The carrier turns 27° on a fixed 2 mm pin to close a breaker's contact, and falls back when its latch is released. Datum: the pin, contact arm upright, z from mid-plane.

- Latch: 2.4 mm thick, centred on z = 0, pivot at (-4.2, 9.5) on a rivet with a 1.5 mm shank. Latched, it points to -20°; let it swing 4° up and 76° down from there. Its 3.4 mm eye, 3.2 mm from the pivot, meets the stops. It brings 16 N.
- Trip lever: beyond z = -3.8. Its 2 mm wide catch crosses to the latch, 3.7 to 7.4 mm from the pin, and swings from 70° to 53°; its middle lies 0.3 mm to the clockwise side of that radius. Three round posts cross the carrier's plane and swing with it: 2 mm ones at (2.9, -8) and (-10, 8.1) and a 3.8 mm one at (-8.4, -2.3), all with the catch at 70°. Keep the plate clear of them.
- Trip spring: leg at (4.4, 2.4), z = -5.9.
- Contact arm: z = ±0.75, front edge at x = 1.2 to be stopped below y = -3.
- Contact spring: 3.4 mm diameter, 5 mm long, pressing the arm's back at (-2.6, -7) with 10.6 N.
- Opening spring: 4 mm diameter, 7.6 N, 9.7 mm out at 30°, z = -1.9.
- Case: with the contact open, a stop 9.3 to 11.7 mm out meets the back of the opening spring's arm, 2 mm behind the spring's seat.

-5 to +40 °C, near an arc. 2,000,000 a year.

Arm and latch share the mid-plane and the trip lever lies beyond z = -3.8, so the carrier is a 1.8 mm plate between them, from z = -3.7 to -1.9. A 5.2 mm hub lengthens the bearing on the pin to 2.85 mm and stops 0.1 mm short of the arm.

All that meets the arm and latch stands up from the plate: the arm's stop, two 1.6 mm pegs that limit the latch, and a pocket 3.5 mm wide for the contact spring. The catch passes through a notch whose sides also stop the trip lever. The latch rivet's tail is sunk, clear of that lever.

These features all lie along z, so the mould opens straight. The opening spring's spigot points sideways, but its axis lies on the plate's upper face, where the mould can part.

PBT with 30 % glass, in a flame-retardant V-0 grade because of the arc, is injection moulded. It stays stiff under springs that press for years at ON, and takes up little moisture, so the latch keeps its place over the catch.

The part in build123d (millimetres):

```python
"""Carrier. Turns on the main pin, and carries the latch, the contact spring and the seat of the opening spring"""

from math import cos, radians, sin
from build123d import *

DRAFT = 0.6
OFF = 55
PIN_D = 2
PLAY = 0.2
FIT = 0.15
CARRIER_Z = (-3.7, -1.9)
PEG_Z = -7.3
PEG_D = 1.6
LATCH_TILT, LATCH_L, LATCH_R, LATCH_EYE, LATCH_T = -20, 7.2, 7.5, 3.2, 2.4
LATCH_Z = -LATCH_T / 2 - 0.1
RELEASED, LIFT = -76, 4  # the latch lets the carrier fall open under a handle that is held, and lifts 0.6 off the catch to reset
CATCH, TRIP = (-0.7, 1.3, 3.7, 7.4), 17  # the latch's nose overlaps the catch by 0.7
LATCH_RIVET = [(0, -2.3), (1.2, -2.3), (1.2, -1.8), (0.75, -1.8), (0.75, 0), (1, 0), (1, 2.6), (1.5, 2.6), (1.5, 3), (1.3, 3.2), (0, 3.2)]
SEAT_R = 9.7
SEAT_ANGLE = 30
ARM_T = 1.5
ARM_BACK = -2.6
CONTACT_L = 5
ARM_FRONT = 1.2
TORSION_SPRINGS = {"handle": (0.4, 2.8, 7, -6.4, (5.5, 290), (4.9, OFF), 120), "trip": (0.3, 2.6, 3, -7.1, (6, 144), (5.6, 20), 80)}
level = Plane.XY.offset


def turn(point, angle, about=(0, 0)):
    """A point given from about, turned round it."""
    c, s = cos(radians(angle)), sin(radians(angle))
    return about[0] + point[0] * c - point[1] * s, about[1] + point[0] * s + point[1] * c


def rect(x0, x1, y0, y1, mode=Mode.ADD):
    Polygon((x0, y0), (x1, y0), (x1, y1), (x0, y1), mode=mode)


def discs(d, *centres, mode=Mode.ADD):
    with Locations(*centres):
        Circle(d / 2, mode=mode)


LATCH_PIVOT = turn((-LATCH_L, LATCH_R), LATCH_TILT)

low, high = CARRIER_Z
seat = ARM_BACK - CONTACT_L
latch_stops = [turn((LATCH_EYE, side * 2.5), LATCH_TILT + angle, LATCH_PIVOT) for side, angle in ((1, LIFT), (-1, RELEASED - 1))]
with BuildPart() as carrier:
    with BuildSketch(level(high)):
        Polygon((3.3, -5.6), (3.3, -1), (5, 2.5), (3, 4.5), (-1, 7), (-3.4, 2), (-3.4, -2), (-5.5, -4.4), (seat - 1.2, -4.4), (seat - 1.2, -8.6), (seat - 0.2, -9.6), (-1, -9.6), (0, -5.6))
        discs(4.2, LATCH_PIVOT)
        Polygon((0, 0), latch_stops[0], turn((1, 1.6), 0, LATCH_PIVOT), turn((-1.8, 0), 0, LATCH_PIVOT), latch_stops[1], (-3, 0))
        discs(2, *latch_stops)
        with Locations(Rot(Z=SEAT_ANGLE)):
            rect(0, SEAT_R + 2, -2, 0)
        with Locations(Rot(Z=LATCH_TILT), Rot(Z=LATCH_TILT - TRIP)):  # the catch swings between two stops
            rect(CATCH[0], CATCH[1], CATCH[2] - 0.25, 9, mode=Mode.SUBTRACT)
    extrude(amount=low - high)
    with BuildSketch(level(high)):
        Circle(2.6)
    extrude(amount=-high - ARM_T / 2 - 0.1)
    with BuildSketch(level(high)):
        discs(4, LATCH_PIVOT)
    extrude(amount=LATCH_Z - high)
    with BuildSketch(level(high)):  # stops of latch and arm, seat of the contact spring
        discs(PEG_D, *latch_stops)
        rect(ARM_FRONT, 3.3, -5.6, -3)
        Polygon((seat - 1.2, -4.4), (seat - 1.2, -8.6), (seat - 0.2, -9.6), (seat + 1.4, -9.6), (seat + 1.4, -8.75), (seat, -8.75), (seat, -5.25), (seat + 1.4, -5.25), (seat + 1.4, -4.4))
    extrude(amount=3.4, taper=DRAFT)
    with BuildSketch(level(high)):
        with Locations(Rot(Z=SEAT_ANGLE)):
            rect(SEAT_R - 2, SEAT_R + 2, -2, 0)
    extrude(amount=1.8)
    with Locations(Rot(Z=SEAT_ANGLE) * Pos(SEAT_R, 0, high) * Rot(X=-90)):
        Cone(1.4, 0.9, 1.6, align=(Align.CENTER, Align.CENTER, Align.MIN))
    radius, angle = TORSION_SPRINGS["trip"][5]
    with BuildSketch(level(low)):
        discs(PEG_D, turn((radius, 0), angle))
    extrude(amount=PEG_Z - low, taper=DRAFT)
    with BuildSketch():
        Circle((PIN_D + FIT) / 2)
        discs(2 * LATCH_RIVET[3][0] + FIT, LATCH_PIVOT)
    extrude(amount=low, mode=Mode.SUBTRACT)
    with BuildSketch(level(low)):  # the rivet's tail is sunk, clear of the trip lever
        discs(2 * LATCH_RIVET[1][0] + PLAY, LATCH_PIVOT)
    extrude(amount=LATCH_Z + LATCH_RIVET[3][1] - low, mode=Mode.SUBTRACT)

result = carrier.part
```
